A robot's tray gripper has a short upper frame and longer rails below. At each corner a diagonal member ties the two together, and that member is your part.

Its upper end meets the vertical end face of a level 40 mm square aluminium tube. Its lower end meets the vertical side of a second such tube, which runs crosswise. Measured from the first face, the second lies 361 mm further out, with its centre line 90 mm lower. Both tubes belong to a welded frame.

When the robot brakes hard with a tray, the member is pulled with up to 1.2 kN along its length. Every gram counts against payload. Four per gripper, so 4,000 a year.

The slope follows from the two faces: atan(90 / 361) = 14°. Both faces are vertical, so both ends are cut parallel, 14° off square. One saw setting makes every piece, and none is left- or right-handed.

I use 40 × 40 × 3 mm square tube in 6061-T6, matching the tubes it joins. Its ends are 41 mm high once bevelled, so they sit on the neighbouring faces almost edge to edge and can be welded along both sides. The length along the centre line is 361 / cos 14° = 372 mm.

Stress is negligible: 1,200 N over 444 mm² is 2.7 MPa. A smaller section would carry the pull as well, but it would need another stock size and fit its neighbours less well.

CAD program (OpenSCAD, mm):

```openscad
// Brace, drawn level along X with the origin at its middle. In the frame it slopes by 14 degrees, its +X end down, which brings both end faces upright.

$fn = 96;

TUBE = 40;
TUBE_WALL = 3;
TUBE_RADIUS = 1;
TRUSS_GAP = 90;
BRACE_ANGLE = 14;

BRACE_RUN = TRUSS_GAP / tan(BRACE_ANGLE);

module make_tube(wide, high, wall, radius, length) {
    rotate([90, 0, 90])
        linear_extrude(length, center = true)
            difference() {
                offset(r = radius) offset(delta = -radius)
                    square([wide, high], center = true);
                square([wide - 2 * wall, high - 2 * wall], center = true);
            }
}

length = BRACE_RUN / cos(BRACE_ANGLE);
skew = TUBE * tan(BRACE_ANGLE);

intersection() {
    make_tube(TUBE, TUBE, TUBE_WALL, TUBE_RADIUS, length + TUBE);
    rotate([90, 0, 0])
        linear_extrude(2 * TUBE, center = true)
            polygon([
                [skew - length / 2, -TUBE],
                [length / 2 + skew, -TUBE],
                [length / 2 - skew, TUBE],
                [-length / 2 - skew, TUBE]
            ]);
}
```
